The tongs of a forging manipulator hang on four big pins: two of 200 mm and two of 150 mm. Each is screwed to a holder at one end. Should those screws fail, the pin must still not leave by the other end, and that is this part's job.

At this end the pin stops 3 mm below the surrounding face. Two M16 threads lie in that face, 270 mm apart, with the pin's axis midway between them. The smaller pins sit in round bosses, 322 mm across at the face. The 200 mm pins have a grease nipple at their centre, with a 27 mm hexagon; it ends 17 mm above the face and must stay in reach.

The tongs rotate, so a pin may stand upright with its whole weight, 182 kg, on your part. It's hot, and scale falls on everything. One design for all four places, 24 pieces a year.

A strip across the pin's end, screwed down on both sides, is all that's needed, and one size covers both pins because the threads are 270 mm apart everywhere. It is cut from 12 mm S355 plate and painted.

The strip is 320 x 70 mm, with corners of 10 mm, about as long as the 322 mm boss is wide. Two 17.5 mm holes take the M16 screws.

A 40 mm hole at the centre clears the nipple's hexagon, about 31 mm over its corners. As the strip is 12 mm thick, the nipple stands 5 mm above it, where a grease gun reaches it.

Normally the strip carries nothing, since the pin stays 3 mm away. If the other end's screws fail, 1.8 kN rests on it. Even taken at mid-span, that is 0.12 kN m on the 30 mm of width left beside the hole, or about 170 MPa, half of what S355 yields at.

If the pin first falls the 3 mm, it brings 5.4 J, and the strip does yield. Taken at mid-span again, it bends for good at 5.7 kN, three times the pin's weight. So it stops the pin within about 2 mm, keeps a bend of about 1 mm and still holds. Change a bent strip along with the failed screws.

The model, in CadQuery:

```python
"""Lock bar."""

import cadquery as cq

CLEAR = {6: 6.6, 10: 11, 12: 13.5, 16: 17.5, 20: 22, 30: 33, 36: 39, 42: 45}
LOCK_BAR = (320, 70, 12)
LOCK_PITCH = 270


result = (
    cq.Workplane("XY")
    .box(*LOCK_BAR, centered=(True, True, False))
    .edges("|Z")
    .fillet(10)
    .cut(
        cq.Workplane("XY")
        .pushPoints([(LOCK_PITCH / 2, 0), (-LOCK_PITCH / 2, 0)])
        .circle(CLEAR[16] / 2)
        .extrude(LOCK_BAR[2])
    )
    .cut(cq.Workplane("XY").circle(40 / 2).extrude(LOCK_BAR[2]))
)
```
